A stainless M6 x 1 lead screw moves an underwater gripper's push rod by way of this nut, inside a dry barrel of 27 mm bore. Taking the seal cover's rear face as zero and counting toward the motor, the nut's front face stands at 0 with the jaws open and at 13.5 mm with them shut. The lead screw's tip is at 23 mm, and its bearing nut begins at 46 mm. The push rod ends in an M8 thread 8 mm long. Two fixed 5 mm guide rods, 9.5 mm either side of the axis, are there to stop rotation. Expect 1.15 kN of axial force at worst and 0.7 N m from the screw. The yearly number is 40.

Stainless on stainless would gall under this load, so the nut is phosphor bronze, turned from bar and tapped from both ends.

Its length is a sum: 9.5 mm for the push rod's thread, 13.5 mm of free bore for the screw's tip over the stroke, and 8 mm of M6 thread, 31 mm in all. With the jaws open the tip just reaches the thread's front, so nearly all of it still works; shut, the nut ends 1.5 mm before the bearing nut. Eight turns carry 1.15 kN at about 16 MPa on their flanks.

The front is a 12 mm barrel that passes between the guide rods. At the back a 26.4 mm flange, 5 mm thick, clears the bore by 0.3 mm and has two 5.2 mm holes for the guides. They take the screw's torque as 0.7 / 0.019 = 37 N each.

The part in FreeCAD (millimetres):

```python
"""Drive nut. Its front face is at z = 0, and the motor lies toward -z."""

import FreeCAD as App
import Part
from FreeCAD import Vector

TAP_DRILL = {2: 1.6, 2.5: 2.05, 3: 2.5, 4: 3.3, 5: 4.2, 6: 5, 8: 6.8, 10: 8.5}
SIDES = (1, -1)  # the guide rods' two sides of the axis, +y and -y
ROD_D = 8
ROD_THREAD_L = 8
NUT_L, NUT_D, NUT_FLANGE, NUT_FLANGE_T, NUT_THREAD_L = 31, 12, 26.4, 5, 8
GUIDE_Y = 9.5
GUIDE_D = 5
LEAD_SCREW_D = 6


def profile(*corners):
    """A half section to revolve about Z, through corners (diameter, z) or (diameter, z, chamfer)."""
    spots, points = [Vector(c[0] / 2, 0, c[1]) for c in corners], []
    for k, corner in enumerate(corners):
        near = (spots[k - 1], spots[(k + 1) % len(spots)])
        points += [spots[k] + (p - spots[k]).normalize() * corner[2] for p in near] if len(corner) == 3 else [spots[k]]
    return Part.Face(Part.makePolygon(points + points[:1]))


back, room = -NUT_L, TAP_DRILL[8]
nut = profile((ROD_D, 0), (NUT_D, 0, 0.4), (NUT_D, back + NUT_FLANGE_T), (NUT_FLANGE, back + NUT_FLANGE_T, 0.3), (NUT_FLANGE, back, 0.3), (LEAD_SCREW_D, back),
              (LEAD_SCREW_D, back + NUT_THREAD_L - 0.2), (room, back + NUT_THREAD_L), (room, -ROD_THREAD_L - 1.5), (ROD_D, -ROD_THREAD_L - 1.5)
              ).revolve(Vector(0, 0, 0), Vector(0, 0, 1), 360)
for s in SIDES:
    nut = nut.cut(Part.makeCylinder((GUIDE_D + 0.2) / 2, NUT_L + 2, Vector(0, s * GUIDE_Y, back - 1)))

result = nut
Part.show(result)
```
